Design the stationary ring of a sealed, self-aligning ball bearing for wet food conveyors. All axial distances are from the ball plane.

- Outside: a 52 mm sphere centred on the ball plane, 15 mm wide, swivelling in a plastic seat.
- Inside: nine 7.938 mm balls on a 39 mm circle, with 0.02 mm total radial clearance shared equally with the inner ring.
- Each side takes a snap-in seal. Its rubber rim is 48.3 mm across when free, lies between 5.7 and 7.0 mm, and wants 0.25 mm of squeeze a side.
- A solid grooved pin, 1.5 x 3 mm, must stand out to radius 27.4 mm, behind the ball plane, to stop the ring spinning. It stands in one of the two slots, 27 mm high, through which the bearing enters its seat edgewise from the rear.
- Load: 6.3 kN radial at standstill, 2 kN running, 1.6 kN thrust.
- Quantity: 30,000 a year.

The most loaded ball carries about 5 x 6,300/9 = 3.5 kN, on a ring that is hosed daily. That calls for a hardenable stainless steel, 440C. The ring is turned from a forging, drilled, hardened, then ground on the faces, sphere and raceway.

The raceway radius is 4.15 mm, 52% of the ball diameter. The 44 mm bore leaves shoulders 1.5 mm high for thrust, and 2.5 mm of steel remains behind the raceway.

The seal grooves are 47.8 mm across, which gives the rim its squeeze. A 47 mm mouth holds the seal in.

The pin hole lies 3.4 mm behind the ball plane, between raceway and seal groove, with about 1.6 mm of steel to each. It is shallow: the pin sits 1.4 mm deep and stands 1.6 mm proud.

CAD program (build123d, mm):

```python
"""Outer ring. Around z, with the ball plane at z = 0; +z is the front."""

from build123d import *

SPHERE_D, MOUTH_D, OUTER_CHAMFER = 52, 47, 0.2
OUTER_W = 15
FACE = OUTER_W / 2  # from the ball plane to the outer ring's faces
LAND_D = 44  # bore of the outer ring
GROOVE_D, GROOVE_Z, GROOVE_W = 47.8, 5.7, 1.3  # seal grooves
BALL_D = 7.938
PITCH_D = 39
RACE_R, CLEARANCE = 4.15, 0.02  # raceway radius and radial clearance
RACE_OFFSET = RACE_R - BALL_D / 2 - CLEARANCE / 4  # of each raceway's centre from the pitch circle
PIN_D = 1.5
PIN_L = 3
PIN_TIP, PIN_Z = 27.4, -3.4  # from the axis, and from the ball plane
PIN_ANGLE = 8  # degrees above the slot's middle (+y is up), so that the pin clears the slot's floor while the bearing is swung in


def radial_plane(angle, radius, z):
    """On the axis of a radial hole in a ring, facing outward."""
    outward = Vector(1, 0, 0).rotate(Axis.Z, angle)
    return Plane(outward * radius + (0, 0, z), x_dir=(0, 0, 1), z_dir=outward)


with BuildPart() as ring:
    with BuildSketch(Plane.XZ) as section:
        Circle(SPHERE_D / 2)
        with Locations((LAND_D / 2, 0)):
            Rectangle(SPHERE_D, OUTER_W, align=(Align.MIN, Align.CENTER), mode=Mode.INTERSECT)
        chamfer(section.vertices().group_by(Axis.X)[1], OUTER_CHAMFER)
        with Locations((PITCH_D / 2 - RACE_OFFSET, 0)):
            Circle(RACE_R, mode=Mode.SUBTRACT)
        with GridLocations(0, 2 * GROOVE_Z + GROOVE_W, 1, 2):
            Rectangle(GROOVE_D, GROOVE_W, mode=Mode.SUBTRACT)
        with GridLocations(0, OUTER_W, 1, 2):
            Rectangle(MOUTH_D, 2 * (FACE - GROOVE_Z), mode=Mode.SUBTRACT)
        chamfer([v for v in section.vertices() if abs(v.Y) > FACE - 0.01 and v.X < GROOVE_D / 2], OUTER_CHAMFER)
    revolve(axis=Axis.Z)
    with Locations(radial_plane(PIN_ANGLE, PIN_TIP, PIN_Z)):
        Hole(PIN_D / 2, PIN_L)

result = ring.part
```
